A robot's camera head nods on one cross shaft, which is pushed in from the right through both uprights of the neck. Counted from the outer face of the angle sensor on the right, the sensor takes the first 3.3 mm and must turn with the shaft, by a D bore whose flat lies 1.49 mm from the axis. A bronze bush of 4 mm bore follows at 5.3 to 7.6, then the neck bracket, also bored 4 mm, from 7.65 to 34.95, with an M2 set screw at 13.3, and last a fixed brass gear from 35 to 41.6, whose 4 mm bore is the left bearing. The head's motor climbs round that gear, and the teeth press on the bracket with up to 34 N at 40.6 mm. The head swings 90 degrees in all, at no more than 60 rpm. Five shafts cover a year.

The motor works between bracket and gear, so the shaft carries no drive torque. It guides the head and turns the sensor. The worst bending is where it leaves the bracket: at most 34 x 5.65 = 192 N mm, or 32 MPa.

A plain pin of stainless 303 does that. It swings slowly in bronze and brass, which are softer than the pin, so I don't harden it. It is turned, then ground to 3.95 mm, which gives 0.05 mm of running room in the 4 mm bores. One diameter from end to end lets it go in from the right through everything.

Two flats are milled on the same side. The first, 3.3 mm long, turns the sensor's rotor. The second, 5 mm long, lies under the set screw, which fixes the shaft endways and clocks the sensor to the head.

The length of 41.6 mm ends it flush with the gear.

The part in FreeCAD (millimetres):

```python
"""Tilt shaft."""

import FreeCAD as App
import Part
from FreeCAD import Vector

LEAD = 0.3                       # lead-in of seats and shaft ends
SLIDE = 0.01
RUN = 0.05
SHAFT_D, SHAFT_FLAT = 4, 1.5     # the flat lies so far from the axis
JOURNAL_FLAT = SHAFT_FLAT - SLIDE
BOSS_T = 0.3                     # gap between the left upright and the gear's teeth
GEAR_W = 2
POT_T = 2.5
SENSOR_BOARD_T = 0.8
SENSOR_T = SENSOR_BOARD_T + POT_T
POST_IN = 14
POST_T = 4
TILT_GEAR_Y = POST_IN + POST_T + BOSS_T      # the teeth of tilt gear and pinion stand clear of the upright
NECK_SCREW_Y = -8


def flat(at, z0, z1):
    """The flat of a shaft, facing +x."""
    return Part.makeBox(1, 2 * SHAFT_D, z1 - z0, Vector(at, -SHAFT_D, z0))


TILT_SHAFT_L = POST_IN + POST_T + SENSOR_T + TILT_GEAR_Y + GEAR_W
TILT_FLAT_AT = POST_IN + POST_T + SENSOR_T + NECK_SCREW_Y

shaft = Part.makeCylinder((SHAFT_D - RUN) / 2, TILT_SHAFT_L)
shaft = shaft.makeChamfer(LEAD, [e for e in shaft.Edges if isinstance(e.Curve, Part.Circle)])
shaft = shaft.cut(flat(JOURNAL_FLAT, 0, SENSOR_T))
shaft = shaft.cut(flat(JOURNAL_FLAT, TILT_FLAT_AT - 2.5, TILT_FLAT_AT + 2.5))

result = shaft
Part.show(result)
```
